This part is the replaceable cutting tip of a left-hand lathe holder, for turning steel and stainless steel. Take the hole axis and the holder's flat shim as datum.

- Pocket: six equal sides, 6.35 ± 0.04 mm from the axis, meeting at 80 and 160 degrees in turn; walls square to the shim.
- Cutting corners: 4.76 ± 0.13 mm above the shim.
- Clamping lever: works in a 5.16 ± 0.08 mm through hole.
- Attitude: the holder tips the part 6 degrees forward and 6 degrees sideways.
- Load: 1,400 N down on the working edge and 600 N of feed force, at 150 m/min in steel, dry or under emulsion.
- Chips must curl and break at 0.15 to 0.25 mm feed and 1 to 2.5 mm depth.
- Shoulder fillets of 0.5 mm radius at most.
- At least four edges, all left-hand; idle ones must not touch the shim.
- 300,000 a year.

Square pocket walls allow square flanks, so the part can be turned over. Three noses per face then give six edges. The underside is the top rotated about a nose line, which keeps every edge left-hand.

Cemented carbide withstands the heat of the cut. Pressing and sintering forms the outline, bore and all six grooves together, which suits 300,000 a year; only the seats are ground.

Each seat stands 0.12 mm above its edges. With 0.1 mm of sintering scatter, idle edges still clear the shim by 0.02 mm. Seat to seat is 4.88 mm.

A flat land of 0.15 mm backs each edge. Behind it a band falls at 14 degrees, leaving about 8 degrees of working rake after the holder's tilt. A trough of 2.4 mm radius then curls the chip. The nose radius is 0.4 mm, and a 0.2 mm flat keeps its whole arc at one height.

The bore's chamfers end on 0.15 mm ledges, so the punch needs no feather edge.

CAD program (OpenSCAD, mm):

```openscad
// Insert. The blank with both seats ground; all else stays as sintered (class M).

$fn = 180;
eps = 0.01;

NOSES = 3;
INSCRIBED_D = 12.7;
THICKNESS = 4.76;  // from a cutting corner to the opposite seat
EDGE_DROP = 0.12;  // each seat stands proud of its edges, so that the idle ones clear the shim
NOSE_ANGLE = 80;
NOSE_R = 0.4;
BLUNT_ANGLE = 360 - 360 / NOSES - NOSE_ANGLE;
BLUNT_R = 6;
FLANK = INSCRIBED_D / 2;
SEAT = (THICKNESS + EDGE_DROP) / 2;
BORE_D = 5.16;
MOUTH_CHAMFER = 0.2;
MOUTH_LEDGE = 0.15;
LAND = 0.15;  // strengthens the edge and the rim of the punch
NOSE_LAND = 0.2;  // keeps the whole nose radius at the height of the edge
NOSE_RAMP = 30;  // from the nose's land down to the band
RAKE = 14;
BAND = 0.95;
STEP = 0.05;
TROUGH_R = 2.4;
TROUGH_ARC = 52;
RUNOUT_R = 6;  // the groove climbs out on this radius, from the blunt corner on
GRIND_STOCK = 0.15;  // on each seat, which strays 0.1 in sintering
STOCK_DRAFT = 10;
STOCK_WALL = [GRIND_STOCK * tan(STOCK_DRAFT), GRIND_STOCK];
FACES = [0, 180];  // turns about X

// The room of one groove in the top face, its cutting edge along X and the nose toward -X.
module chip_groove() {
    blunt_x = FLANK / tan(BLUNT_ANGLE / 2);
    side = blunt_x + FLANK / tan(NOSE_ANGLE / 2);
    to_tip = (FLANK - NOSE_R) / sin(NOSE_ANGLE / 2) + NOSE_R;
    edge_z = SEAT - EDGE_DROP;
    fall = BAND * tan(RAKE);
    band_end = [FLANK - LAND - BAND, edge_z - fall];
    step_end = band_end - [STEP, STEP];
    outside = [FLANK + LAND, edge_z];
    trough_centre = step_end + TROUGH_R * [-sin(RAKE), cos(RAKE)];
    trough = [for (a = [0:2:TROUGH_ARC])
        trough_centre + TROUGH_R * [cos(RAKE - 90 - a), sin(RAKE - 90 - a)]];
    crest = trough[len(trough) - 1] + [-STOCK_WALL.x, STOCK_WALL.y];
    section = concat(
        [outside, [FLANK - LAND, edge_z], band_end],
        trough,
        [crest, [outside.x, crest.y]]
    );
    floor_z = trough_centre.y - TROUGH_R;
    runout_z = floor_z + RUNOUT_R;
    ramp = fall / tan(NOSE_RAMP);

    difference() {
        union() {
            translate([blunt_x - side, 0, 0])
                rotate([90, 0, 90])
                    linear_extrude(side + eps)
                        polygon(section);
            translate([blunt_x, 0, runout_z])
                rotate([-90, 0, 0])
                    rotate_extrude(angle = 90)
                        translate([runout_z, 0])
                            rotate(90)
                                polygon(section);
        }
        // The land and its ramp are left standing across the nose.
        rotate([0, 0, -NOSE_ANGLE / 2])
            rotate([90, 0, 0])
                linear_extrude(2 * BAND, center = true)
                    polygon([
                        [-to_tip - NOSE_LAND - ramp, edge_z - fall],
                        [-to_tip + NOSE_LAND + ramp, edge_z - fall],
                        [-to_tip + NOSE_LAND, edge_z],
                        [-to_tip - NOSE_LAND, edge_z]
                    ]);
    }
}

// The trigon, with one nose on -X.
module outline() {
    to_nose = (FLANK - NOSE_R) / sin(NOSE_ANGLE / 2);
    to_blunt = (FLANK - BLUNT_R) / sin(BLUNT_ANGLE / 2);
    hull()
        for (k = [0:NOSES - 1])
            rotate(k * 360 / NOSES) {
                translate([-to_nose, 0]) circle(NOSE_R);
                translate([to_blunt, 0]) circle(BLUNT_R);
            }
}

// The insert about its centre, before its seats are ground.
module sintered_blank() {
    ledge = [BORE_D / 2 + MOUTH_LEDGE, SEAT - MOUTH_CHAMFER];
    mouth = ledge + [MOUTH_CHAMFER, MOUTH_CHAMFER];
    rim = mouth + STOCK_WALL;
    height = 2 * (SEAT + GRIND_STOCK);

    difference() {
        linear_extrude(height, center = true) outline();
        for (face = FACES)
            rotate([face, 0, 0]) {
                for (k = [0:NOSES - 1])
                    rotate([0, 0, NOSE_ANGLE / 2 + k * 360 / NOSES])
                        chip_groove();
                rotate_extrude()
                    polygon([[0, ledge.y], ledge, mouth, rim, rim + [0, eps], [0, rim.y + eps]]);
            }
        cylinder(d = BORE_D, h = height + 2 * eps, center = true);
    }
}

intersection() {
    sintered_blank();
    cube([2 * INSCRIBED_D, 2 * INSCRIBED_D, 2 * SEAT], center = true);
}
```
